Design the hundredths wheel of a micropipette's counter: it shows 50 divisions a turn through a window, gives the click its notches and drives the tenths carry. Measured down from the counter's ceiling, against which a light spring holds it, the wheel below starts at 10.4 mm; the sleeve it turns on narrows from 8.92 mm there to 8.77 mm at 2.4 mm, and carries 50 pointed splines, 8.76 mm over and 8.0 mm under the teeth, from 2.4 to 0.1 mm, which drop 2.2 mm to disengage. Two sprung noses of 0.4 mm radius, centred 6.4 mm out when free, press in from opposite sides, a quarter turn from the window, at 0.15 to 1.05 mm; an 8-tooth gear of module 0.4, shifted +0.35, sits at 9.55 to 10.55 mm on an axle 9.6 mm from the axis and must turn once per ten divisions, and its 2.5 mm hub runs on up beside the wheel. Torque stays under about 40 N·mm, steam reaches 121 °C, and the quantity is 20,000 a year.

Four jobs are stacked on one precision moulding in PEI, which holds its size at 121 °C.

At the bottom is a 40-tooth gear, 1 mm high. Ten divisions are a fifth of a turn, so 40 teeth turn the 8-tooth gear exactly once. Above it the drum is 15.8 mm across, which clears the neighbouring hub by about 0.4 mm and sets the 50 ticks about 1 mm apart. The ticks are 0.3 mm wide grooves, 2.5 mm long, with every fifth one 4.2 mm long for counting.

The ring on top has 50 round crests of 0.2 mm radius, one to a division, so each nose settles between two of them. The ring also bears on the ceiling.

The bore narrows with the sleeve. Its own 50 splines fill only the top 2.2 mm, so a 2.2 mm drop of the sleeve frees them. Their lower 0.5 mm is flared, and meets the sleeve's points so that the teeth find each other on the way back.

CAD program (CadQuery, mm):

```python
"""Fine wheel. Reads 0, 5, 0, 5; each tick is 0.01 microlitre, and ten of them turn the carry cam once.

Drawn upright from the gear's underside at z = 0, with the counter's ceiling at z = 10.4 and the window toward -y.
A size that ends in _Z is a height above the foot of the pipette's handle, where the ceiling is at 57.8.
"""

from math import acos, cos, degrees, pi, radians, sin, tan
import cadquery as cq

DRAFT = 0.009  # slope of the drum's side, half a degree
RUN = 0.04  # a side, in the counter's bearings
COUNTER_TOP_Z = 57.8
FLOOR_BEARING = 9
WHEEL_R = 7.9
FINE_GEAR_H, FINE_DRUM_H, TICKS = 1, 8.2, 50
FINE_TEETH = 40
PINION_TEETH = 8
SHIFT = 0.35
BACKLASH = 0.08
AXLE_Y = 9.6
CLICK_R = 6.3
CREST_R = 0.2
CLICK_H = 1.2
FINE_Z = COUNTER_TOP_Z - CLICK_H - FINE_DRUM_H - FINE_GEAR_H
SLEEVE_R = FLOOR_BEARING / 2 - RUN
SPLINE_R, SPLINE_DEPTH, SPLINE_Z, SPLINE_POINT = 4.38, 0.38, 55.6, 0.5  # one spline to a tick
SWITCH_TRAVEL = 2.2


def polar(r, angle):
    return r * cos(radians(angle)), r * sin(radians(angle))


def star(count, inner, outer):
    """Fine serrations, with a gap on the x axis."""
    return [polar(outer if k % 2 else inner, 180 * k / count) for k in range(2 * count)]


def splines(grown, at_point):
    """The clutch's serration, grown by so much, and the flare or taper that points its teeth; at_point is its scale at their ends."""
    inner, outer = SPLINE_R - SPLINE_DEPTH + grown, SPLINE_R + grown
    outline = star(TICKS, inner, outer)
    way = 1 if at_point < 1 else -1
    points = (
        cq.Workplane("XY")
        .polyline(outline).close()
        .workplane(offset=way * SPLINE_POINT)
        .polyline(star(TICKS, inner * at_point, outer * at_point)).close()
        .loft(ruled=True)
    )
    return cq.Workplane("XY").polyline(outline).close().extrude(-way * SWITCH_TRAVEL).union(points)


def gear(teeth, mate):
    """Involute teeth of 20 degrees between the counter's two axes, shifted toward the wheel; a wheel has a gap on the x axis, a pinion a tooth."""
    module, shift = 2 * AXLE_Y / (teeth + mate), SHIFT if teeth < mate else -SHIFT
    pitch = module * teeth / 2
    root, base, tip = pitch + module * (shift - 1.15), pitch * cos(radians(20)), pitch + module * (shift + 0.9)
    thickness = module * (pi / 2 + 2 * shift * tan(radians(20))) - BACKLASH / 2
    involute = lambda r: tan(acos(base / r)) - acos(base / r)
    half = lambda r: degrees(thickness / (2 * pitch) + involute(pitch) - involute(max(r, base)))
    middle, step = (base + tip) / 2, 360 / teeth
    start = 0 if teeth < mate else 180 / teeth
    outline = cq.Workplane("XY").moveTo(*polar(root, start - half(root)))
    for k in range(teeth):
        angle = start + k * step
        outline = (
            outline
            .lineTo(*polar(base, angle - half(base)))
            .threePointArc(polar(middle, angle - half(middle)), polar(tip, angle - half(tip)))
            .threePointArc(polar(tip, angle), polar(tip, angle + half(tip)))
            .threePointArc(polar(middle, angle + half(middle)), polar(base, angle + half(base)))
            .lineTo(*polar(root, angle + half(root)))
            .threePointArc(polar(root, angle + step / 2), polar(root, angle + step - half(root)))
        )
    return outline.close()


top, bore, splined = FINE_GEAR_H + FINE_DRUM_H, SLEEVE_R + RUN, SPLINE_Z - FINE_Z

wheel = gear(FINE_TEETH, PINION_TEETH).extrude(FINE_GEAR_H)
drum = cq.Solid.makeCone(WHEEL_R, WHEEL_R - DRAFT * FINE_DRUM_H, FINE_DRUM_H, cq.Vector(0, 0, FINE_GEAR_H))
wheel = wheel.union(cq.Workplane(obj=drum))

# click ring with round crests
crests = (
    cq.Workplane("XY", origin=(0, 0, top))
    .polarArray(CLICK_R - CREST_R, 180 / TICKS, 360, TICKS)
    .slot2D(4 * CREST_R, 2 * CREST_R)
    .extrude(CLICK_H)
)
ring = cq.Workplane("XY", origin=(0, 0, top)).circle(CLICK_R - 0.1).extrude(CLICK_H).union(crests)
wheel = wheel.union(ring)

wheel = wheel.cut(cq.Workplane(obj=cq.Solid.makeCone(bore, SPLINE_R + 0.03, top + CLICK_H)))

# clutch
clutch = (
    cq.Workplane("XY", origin=(0, 0, splined))
    .circle(bore + 0.1)
    .extrude(top + CLICK_H - splined)
    .cut(splines(0.06, 1.1).translate((0, 0, splined + SPLINE_POINT)))
)
wheel = wheel.union(clutch)

for count, length in ((TICKS, 2.5), (10, 4.2)):
    marks = (
        cq.Workplane("XY", origin=(0, 0, top - length))
        .polarArray(WHEEL_R, -90, 360, count)
        .rect(0.55, 0.3)
        .extrude(length)
    )
    wheel = wheel.cut(marks)

result = wheel
```
